A pair of angular-contact bearings in a robot motor has to be held in its aluminium shield. Call the bearings' front face zero and count forward, in mm. The outer rings are 80 across, and their faces can be pressed from 72 outward. Around them the shield has a recess, 108 across, whose floor lies 0.8 behind zero, or 0.3 if the pair comes out narrow. That floor is solid and can be drilled.

The shaft is 58 across up to 6, where a 74 collar begins; at 8 there is a turning hub, 132 across. Nothing may touch them, but the less dust gets past the collar the better. The crank pushes the bearings forward with up to 400 N. Twelve a year are needed.

The ring must press on the bearings and never on the shield. It is therefore a flat ring bearing on the outer rings only, and it spans the 0.3 to 0.8 mm gap beyond them.

It is turned from C45, 106 mm outside and 5 mm thick. Steel is three times as stiff as aluminium, which matters because the screws pull outside the point where the ring presses. Four countersunk M4 screws on a 94 mm circle carry 400 / 4 = 100 N each, on top of their clamping force. They are tightened to 1 N m and no more, with threadlocker, because screws so lightly tightened can work loose. That gives about 1250 N each, or 5000 N in all against the 400 N, and bends the ring's rim about 0.1 mm toward the shield. The usual 3 N m would bend it about 0.3 mm, which closes the narrowest gap, and would bring the steel to its yield point. Their heads sink flush, so nothing stands toward the turning hub.

The bore is 72 mm: it covers the outer rings' full face and clears the 58 mm shaft by 7 mm all round. Because it is smaller than the 74 mm collar, the two faces overlap with 1 mm between them, and dust has to turn a corner to get in.

The part in OpenSCAD (millimetres):

```openscad
// Clamp ring. The bearings' front face is at z = 120, and forward is toward lower z.

$fn = 192;

CLEAR = 4.5;                    // M4
SUNK_HEAD = 8.96;               // M4
LEAD_IN = 0.5;

MAIN_Z = 120;
CLAMP_T = 5;                    // the ring bears on the bearings, clear of the shield
CLAMP_SCREWS = 4;
CLAMP_SCREWS_R = 47;
CLAMP_OUT = 106;
CLAMP_IN = 72;

eps = 0.01;

// The section to revolve about Z, with each corner chamfered.
module half_section(outside, bore, height, edge = LEAD_IN) {
    out = outside / 2;
    in = bore / 2;
    polygon([
        [in + edge, 0],
        [out - edge, 0],
        [out, edge],
        [out, height - edge],
        [out - edge, height],
        [in + edge, height],
        [in, height - edge],
        [in, edge]
    ]);
}

// A through hole going up from z = 0, with a 90 degree countersink at the bottom.
module countersink_hole(radius, sink_radius, depth) {
    translate([0, 0, -eps])
        cylinder(r = radius, h = depth + 2 * eps);
    translate([0, 0, -eps])
        cylinder(r1 = sink_radius + eps, r2 = radius, h = sink_radius - radius + eps);
}

translate([0, 0, MAIN_Z - CLAMP_T])
difference() {
    rotate_extrude()
        half_section(CLAMP_OUT, CLAMP_IN, CLAMP_T);
    for (k = [0 : CLAMP_SCREWS - 1])
        rotate([0, 0, 360 * k / CLAMP_SCREWS])
            translate([CLAMP_SCREWS_R, 0, 0])
                countersink_hole(CLEAR / 2, SUNK_HEAD / 2, CLAMP_T);
}
```
